Inner side plate of a track unit, 100 a year, for mud and rain. Datum: the ground under the track's middle; x toward the idler, z up, in mm. It carries:

- drive bearing housing, 38 spigot, at (-144, 90), three M4 on a 49 circle
- idler axle, 10 pilot, at (144, 90), sliding 15 back and 12 on
- roller axles, 10 pilots, at (±37, 45) and (±45, 181)
- two cross bars, 18 pilots, at (±88, 167), which align it with the outer plate
- gearmotor at (-7, 115), 28 pilot, four M5 on a 52 circle, moving 5 away from the drive axis to tighten its chain
- chain cover, M4 screws at (-128, 143), (-111, 46), (-39, 156), (-23, 65)
- cable grommet, 16, at (46, 120)

The idler's jack screw pushes on the plate's end at x = 168. Chain pull is 750 N. Stay between z = 25 and a rail at 210.

Everything here lies in one plane, so a flat plate will do: 4 mm 5052-H32, laser-cut and black anodised. The chain pulls motor and drive shaft together within this plate. On the housing's spigot 750 N / (38 x 4 mm) is only 5 MPa.

Just two holes set the alignment, those of the cross bars, and they are reamed to 18 mm. The housing and axle holes are left as cut, 0.2 mm over their pilots, so they can't fight the bars.

The idler's hole is a slot with 27 mm of travel. The motor's pilot and four screws have parallel slots with 5.5 mm of travel, tilted 10.3° along the line from the drive axis, so the motor stays square to the chain as it moves. The cover's four holes are drilled and tapped, as nuts behind them would be hard to reach.

The outline wraps the holes from z = 31 to 195, with a straight end at x = 168 for the jack screw. There are two round windows, 30 and 24 mm.

The part in CadQuery (millimetres):

```python
"""Inner plate."""

from math import asin, atan2, cos, degrees, hypot, radians, sin, sqrt
import cadquery as cq

M4_HOLE = 4.5
M5_HOLE = 5.5
BELT_T = 6
BELT_ARCH = 50
GROUSER_H = 11
END_R, END_WHEEL_X = 73, 144
AXLE_Z = END_R + BELT_T + GROUSER_H
ARCH_DROP = (END_WHEEL_X**2 - BELT_ARCH**2) / (2 * BELT_ARCH)
ARCH_R = END_R + BELT_ARCH + ARCH_DROP
ROLLER_D = 56
ROAD_X = 37
CARRIER_X = 45
ROAD_Z = AXLE_Z - END_R + ROLLER_D / 2
CARRIER_Z = AXLE_Z - ARCH_DROP + sqrt((ARCH_R - ROLLER_D / 2) ** 2 - CARRIER_X**2)
ROLLERS = [(-ROAD_X, ROAD_Z), (ROAD_X, ROAD_Z), (-CARRIER_X, CARRIER_Z), (CARRIER_X, CARRIER_Z)]
PLATE_T = 4
PLATE_END_X = 168
TENSION_BACK, TENSION_ON = 15, 12  # the idler's travel: run back, it lets the belt's lugs pass over the wheels; run on, it takes up 2% of the belt
CHAIN_BACK, CHAIN_ON = 0.5, 5  # the motor's travel in its slots, which takes up 2% of the chain
PILOT_D = 10
LASER_PLAY = 0.2
HOUSING_D = 38
HOUSING_BOLT_R = 24.5
BAR_X = 88
BAR_Z = 167
BAR_PILOT_D = 18
CHAIN_CENTRES = 139.5
MOTOR_Z = 115
MOTOR_X = sqrt(CHAIN_CENTRES**2 - (MOTOR_Z - AXLE_Z) ** 2) - END_WHEEL_X
CHAIN_SLOPE = degrees(asin((MOTOR_Z - AXLE_Z) / CHAIN_CENTRES))
MOTOR_PILOT_D = 28
MOTOR_BOLT_R = 26
COVER_R = (43.5, 39)
COVER_EARS = [(25, 49), (25, -49), (115, 46), (115, -46)]
GROMMET_AT = (46, 120)
GROMMET_HOLE_D = 16


def polar(r, angle, centre=(0, 0)):
    return (centre[0] + r * cos(radians(angle)), centre[1] + r * sin(radians(angle)))


def runs(circles):
    """The straight runs (start, end, heading) of a closed line drawn taut round circles (x, y, r); r > 0 turns left."""
    out = []
    for (x0, y0, r0), (x1, y1, r1) in zip(circles, circles[1:] + circles[:1]):
        heading = degrees(atan2(y1 - y0, x1 - x0) + asin((r0 - r1) / hypot(x1 - x0, y1 - y0)))
        out.append((polar(r0, heading - 90, (x0, y0)), polar(r1, heading - 90, (x1, y1)), heading))
    return out


def turn(before, after, r):
    """The angle through which the line turns on a circle, from one heading to the next."""
    return (after - before) % 360 if r > 0 else -((before - after) % 360)


def taut(circles):
    """The profile inside that line."""
    lines = runs(circles)
    profile = cq.Workplane("XY").moveTo(*lines[0][0])
    for k, (_, end, heading) in enumerate(lines):
        following = (k + 1) % len(lines)
        x, y, r = circles[following]
        angle = turn(heading, lines[following][2], r)
        middle, last = (polar(r, heading - 90 + angle * f, (x, y)) for f in (0.5, 1))
        profile = profile.lineTo(*end).threePointArc(middle, last)
    return profile.close()


def on_chain_line(along, across):
    return polar(across, CHAIN_SLOPE + 90, polar(along, CHAIN_SLOPE, (-END_WHEEL_X, AXLE_Z)))


PLATE_HEAD = [  # both side plates, from the road rollers round the idler's end to the carrier rollers
    (ROAD_X, ROAD_Z, 14), (88, 52, -20), (PLATE_END_X - 5, AXLE_Z - 13, 5), (PLATE_END_X - 5, AXLE_Z + 13, 5), (130, 128, -20), (BAR_X, BAR_Z, 16), (CARRIER_X, CARRIER_Z, 14), (-CARRIER_X, CARRIER_Z, 14), (-BAR_X, BAR_Z, 16),
]
INNER_WINDOWS = [(88, 112, 30), (12, 58, 24)]
COVER_SCREWS = [on_chain_line(*ear) for ear in COVER_EARS]
BARS = [(-BAR_X, BAR_Z), (BAR_X, BAR_Z)]
HOUSING_SCREWS = [polar(HOUSING_BOLT_R, 120 * k, (-END_WHEEL_X, AXLE_Z)) for k in range(3)]
MOTOR_SCREWS = [polar(MOTOR_BOLT_R, CHAIN_SLOPE + 90 * k, (MOTOR_X, MOTOR_Z)) for k in range(4)]


def side_plate(outline, holes, motor_slots):
    """Drawn as it stands in the carrier: X along it, Y the height above the ground. The cross bars' reamed holes set both plates in line."""
    plate = (
        taut(outline)
        .extrude(PLATE_T)
        .faces(">Z")
        .workplane(origin=(0, 0, 0))
        .pushPoints(ROLLERS)
        .hole(PILOT_D + LASER_PLAY)
        .pushPoints(BARS)
        .hole(BAR_PILOT_D)
        .pushPoints([(END_WHEEL_X + (TENSION_ON - TENSION_BACK) / 2, AXLE_Z)])
        .slot2D(TENSION_ON + TENSION_BACK + PILOT_D + LASER_PLAY, PILOT_D + LASER_PLAY)
        .cutThruAll()
        .pushPoints([(-END_WHEEL_X, AXLE_Z)])
        .hole(HOUSING_D + LASER_PLAY)
        .pushPoints(HOUSING_SCREWS)
        .hole(M4_HOLE)
    )
    for x, z, d in holes:
        plate = plate.pushPoints([(x, z)]).hole(d)
    for x, z, d in motor_slots:
        plate = (
            plate.pushPoints([polar((CHAIN_ON - CHAIN_BACK) / 2, CHAIN_SLOPE, (x, z))])
            .slot2D(CHAIN_ON + CHAIN_BACK + d, d, CHAIN_SLOPE)
            .cutThruAll()
        )
    return plate


outline = PLATE_HEAD + [(-END_WHEEL_X, AXLE_Z, COVER_R[0] + 4), (*COVER_SCREWS[1], 12), (-ROAD_X, ROAD_Z, 14)]
motor = [(MOTOR_X, MOTOR_Z, MOTOR_PILOT_D + LASER_PLAY)] + [(*at, M5_HOLE) for at in MOTOR_SCREWS]

result = side_plate(outline, [(*at, 4) for at in COVER_SCREWS] + [(*GROMMET_AT, GROMMET_HOLE_D)] + INNER_WINDOWS, motor)
```
